On this stacker the two forks hang from a 30 mm steel cross shaft and lean against the carriage at the bottom. I need the bracket that holds the shaft, one on each side of each fork.

The carriage has two steel beams with rear faces in one plane, at heights 100 to 180 and 380 to 460 mm. The shaft's axis lies 53 mm behind that plane, at height 425. The shaft is pushed through four brackets and four fork plates after everything is welded and painted; expect the holes to be up to 1 mm out of line. It should still rest at its right height.

With 1500 kg aboard each bracket sees 3.7 kN down and about 8.3 kN away from the mast. The pallet comes to 103 mm behind the beams' plane, and nothing may touch it. Quantity: 800 a year.

The downward 3.7 kN acts 53 mm behind the beams. A short bracket on the upper beam alone would twist that beam, so I run the plate down to the lower one as well and let both beams take the moment as push and pull.

It is S355, 12 mm thick, laser cut and welded edge-on to the beams. It is 40 mm deep at the foot and widens to 95 mm at the shaft, where the force enters; that leaves 8 mm to the pallet.

The hole is 32 mm for the 30 mm shaft, which passes holes 1 mm out of line. Its centre is set 1 mm above the shaft's axis, so the shaft lies on the bottom of the hole at 425 mm. The forks' pull then draws it towards the pallet, which lifts it by less than 1 mm. Behind the hole 26 mm of plate remain: 8.3 kN over two shear planes of 26 x 12 mm is 13 MPa. So loose a hole needs no machining after the laser.

The part in build123d (millimetres):

```python
"""Carriage ear. y runs from the middle of the mast towards the pallet, so the beams' rear plane is y = 175; z is the height in the brief."""

import math
from build123d import *

CUT = Mode.SUBTRACT
BEAM_Y = 145
BEAM_T = 30
BEAM_HIGH = 80
BEAM_Z = (100, 380)
BEAM_REAR = BEAM_Y + BEAM_T
EAR_T = 12
SHAFT_Y = 228
SHAFT_Z = 425
SHAFT_D = 30
SHAFT_PLAY = 1  # the shaft lies in the ears and the forks hang on it, so it passes welded holes that are this far out of line
SHAFT_HOLE = SHAFT_D + 2 * SHAFT_PLAY


def rounded(before, corner, after):
    """Start, middle and end of the arc that rounds corner (u, v, radius)."""
    point = Vector(*corner[:2])
    back, ahead = ((Vector(*other[:2]) - point).normalized() for other in (before, after))
    half = math.radians(back.get_angle(ahead)) / 2
    run = corner[2] / math.tan(half)
    return point + back * run, point + (back + ahead).normalized() * corner[2] * (1 / math.sin(half) - 1), point + ahead * run


def outline(*corners):
    """A sketch through corners (u, v), rounded where they are (u, v, radius)."""
    around = zip([corners[-1], *corners], corners, [*corners[1:], corners[0]])
    turns = [rounded(a, c, b) if len(c) == 3 else (Vector(*c),) for a, c, b in around]
    with BuildSketch() as sketch:
        with BuildLine():
            for turn, following in zip(turns, [*turns[1:], turns[0]]):
                if len(turn) == 3:
                    ThreePointArc(*turn)
                Line(turn[-1], following[0])
        make_face()
    return sketch.sketch


def rounds(d, points):
    """Round holes in a sketch."""
    with Locations(*[p[:2] for p in points]):
        Circle(d / 2, mode=CUT)


top = BEAM_Z[1] + BEAM_HIGH
with BuildPart() as ear:
    with BuildSketch(Plane.YZ):
        add(outline((BEAM_REAR, BEAM_Z[0]), (215, BEAM_Z[0], 10), (220, 240, 200), (270, 400, 60), (270, top + 5, 34), (BEAM_REAR, top + 5, 6)))
        rounds(SHAFT_HOLE, [(SHAFT_Y, SHAFT_Z + SHAFT_PLAY)])
    extrude(amount=EAR_T)

result = ear.part
```
